Position lamps show a delivery drone's heading from the ground. This piece is the green window in the floor of a motor housing, and it also carries the lamp's circuit board.

- Opening: 28.4 x 8.4 mm with round ends, in a floor 1.6 mm thick. Its centre is the datum, and its long side lies across the arm.
- Board: 20 x 44 mm, its underside 6 mm above the floor. Two 2.2 mm thread-forming screws hold it, 9 mm inboard of the datum and 10 mm either side.
- The flat floor inside is a circle of 25.4 mm radius, centred 17 mm inboard of the datum, so it ends 8.4 mm outboard on the centreline and sooner to either side; a drain hole begins 24.5 mm inboard.
- The light must show from below and from the side.
- Rain must not pass the joint, and the piece must withstand sunlight and knocks.
- 400 a year in green, and 200 of the same shape in red.

One mould serves both colours, so 600 shots a year share its cost. I choose tinted polycarbonate for its clarity and toughness, in a UV-stabilised grade, because the plain one yellows and turns brittle in sunlight.

The bar is 28 x 8 mm, leaving 0.2 mm a side in the opening. It stands 2 mm below the floor so that it can be seen from the side. Hollowing it to a 1.2 mm wall keeps the section even, and 1.5° of draft lets it leave the mould.

Inside, a flange 1.2 mm thick surrounds the slot and gives the sealant a seat. It reaches 5.2 mm outboard, within the flat floor, and 12 mm inboard, where it carries two posts.

The posts rise 6 mm above the floor and taper slightly. Their 1.8 mm screw holes stop 0.6 mm short of the underside, so no water comes up through them.

The part in build123d (millimetres):

```python
"""Green lens. A light bar that stands through the pod's floor; two posts carry the light board."""

from build123d import *

pilot = {2.2: 1.8, 2.9: 2.3}  # thread-forming screws in plastics
pod_wall = 1.6
lens_size = (8, 28)
lens_proud = 2
lens_wall = 1.2
lens_post = (-9, 10)
lens_post_h = 6
LOW = (Align.CENTER, Align.CENTER, Align.MIN)


def rod(d, start, way, length, mode=Mode.ADD):
    with Locations(Plane(start, z_dir=way)):
        Cylinder(d / 2, length, align=LOW, mode=mode)


def bore(d, start, way, depth):
    rod(d, start, way, depth, Mode.SUBTRACT)


DOWN = (0, 0, -1)
lens_flange, lens_draft = (-12, 5.2, 13), 1.5


def lens_hollow():
    with BuildPart() as hollow:
        with BuildSketch(Plane.XY.offset(lens_wall)):
            SlotOverall(lens_size[1] - 2 * lens_wall, lens_size[0] - 2 * lens_wall, rotation=90)
        extrude(amount=-pod_wall - lens_proud, taper=lens_draft)
        fillet(hollow.edges().group_by(Axis.Z)[0], 0.5)
    return hollow.part


with BuildPart() as lens:
    with BuildSketch():
        SlotOverall(lens_size[1], lens_size[0], rotation=90)
    extrude(amount=-pod_wall - lens_proud, taper=lens_draft)
    fillet(lens.edges().group_by(Axis.Z)[0], 1.5)
    with BuildSketch():
        SlotOverall(lens_size[1] + 2.4, 2 * lens_flange[1], rotation=90)
        with Locations((lens_flange[0] / 2, 0)):
            RectangleRounded(-lens_flange[0], 2 * lens_flange[2], 2.5)
    extrude(amount=lens_wall)
    add(lens_hollow(), mode=Mode.SUBTRACT)
    with Locations(*[(lens_post[0], s * lens_post[1], lens_wall) for s in (1, -1)]):
        Cone(2.4, 2.25, lens_post_h - lens_wall, align=LOW)
    for s in (1, -1):
        bore(pilot[2.2], (lens_post[0], s * lens_post[1], lens_post_h), DOWN, lens_post_h - 0.6)

result = lens.part
```
